- Slides in the 7 mm bore of an air valve, feeding one of two outputs and venting the other. 200,000 a year.
- Distances from the bore's middle: supply chamber at 0, outputs at ±7 mm, exhausts at ±14 mm. The sealing lands start 2.3 mm from each chamber's middle. The bore is plain from 16.3 to 22.3 mm on both sides.
- Stroke: 1.7 mm each way from the middle, up to 3 cycles a second.
- Seals: four switching rings (3.9 mm bore, 1.6 tall, 0.8 wide) and two lip seals (4 x 7 x 2 mm).
- Drive end: a piston with a 3.92 mm socket, 2.5 mm deep, presses on. Its 6.4 mm hub ends 21.35 mm from the spool's middle and pushes with up to 67 N.
- Return end: supply air must always reach it. A spring of 5.2 mm inside diameter bears there, and a post stops the spool 23.85 mm from its middle. A slot across the post's tip, 1 mm wide and 0.8 mm deep, lets air pass while the spool rests on it.
- Unoiled air, 7 bar at most. Any turning is done in one chucking.

Both outputs must switch together, so the four ring grooves sit at ±2.3 and ±11.7 mm. At mid-stroke every ring stands on a land's edge, and one pair enters as the other leaves.

- **Rings:** each groove is 1.1 mm deep in a 6.2 mm head. It holds most of the 1.6 mm ring while that crosses an open chamber.
- **Neck:** 4 mm leaves π/4 x (7² − 4²) = 26 mm² for air.
- **Ends:** 6.94 mm guide lands flank each lip seal. The seal grooves span 18.5 to 20.6 mm, so they stay in plain bore over the whole stroke.
- **Return air:** a 2.1 mm hole runs from the return end to a 1.2 mm cross hole in the middle. It enters from one end only, which suits the single chucking.

At the cross hole about 6.8 mm² of metal remains: 67 N / 6.8 mm² = 10 MPa. Aluminium is ample and turns quickly from bar. Anodising gives the guide lands a hard skin. The cross hole is drilled afterwards in a jig.

The part in OpenSCAD (millimetres):

```openscad
// Spool. Its middle always stands in supply air, which passes through it to the return chamber.

$fn = 96;
eps = 0.01;

BORE = 7;
CHAMBER_PITCH = 7;
LEAD_IN = 0.3;
CHAMBERS = [for (k = [-2:2]) k * CHAMBER_PITCH];  // exhaust, output, supply, output, exhaust
LAND_EDGE = 2.3;
SPOOL_D = 6.94;
NECK_D = 4;
SPIGOT_L = 2.5;
RETURN_WAY = 2.1;
GROOVE_W = 0.9;
HEAD_D = 6.2;
HEAD_W = 1.9;
RING_X = CHAMBERS[4] - LAND_EDGE;
RINGS = [-RING_X, -LAND_EDGE, LAND_EDGE, RING_X];  // at half stroke one pair has shut before the other opens
LIP_H = 1.5;
LIP_GROOVE = 2.1;
GUIDE_X = 19.55;
GUIDE_W = 3.6;
SHOULDER = GUIDE_X + GUIDE_W / 2;
SPOOL_END = SHOULDER + SPIGOT_L;

// Half section of a disc round the axis, with its rims chamfered by c.
module disc_section(z, d, w, c = 0) {
    translate([0, z - w / 2])
        hull() {
            square([d / 2 - c, w]);
            translate([0, c]) square([d / 2, w - 2 * c]);
        }
}

// Half section of the room of a groove round the axis.
module ring_groove(z, root, width) {
    translate([root / 2, z - width / 2])
        square([root / 2 + 1, width]);
}

// The room that a drill leaves, from its mouth at the origin up along Z.
module drilled(drill, depth) {
    rotate_extrude()
        polygon([
            [0, -eps],
            [drill / 2, -eps],
            [drill / 2, depth],
            [0, depth + 0.3 * drill]
        ]);
}

module spool() {
    rotate_extrude()
        difference() {
            union() {
                disc_section(0, NECK_D, 2 * SPOOL_END, LEAD_IN);
                for (z = RINGS)
                    disc_section(z, HEAD_D, HEAD_W, LEAD_IN);
                for (z = [-GUIDE_X, GUIDE_X])
                    disc_section(z, SPOOL_D, GUIDE_W);
            }
            for (z = [-GUIDE_X, GUIDE_X])
                ring_groove(z, BORE - 2 * LIP_H, LIP_GROOVE);
            for (z = RINGS)
                ring_groove(z, NECK_D, GROOVE_W);
        }
}

difference() {
    spool();
    translate([0, 0, SPOOL_END])
        rotate([180, 0, 0])
            drilled(RETURN_WAY, SPOOL_END + 0.6);
    translate([NECK_D / 2, 0, 0])
        rotate([0, -90, 0])
            drilled(1.2, NECK_D);
}
```
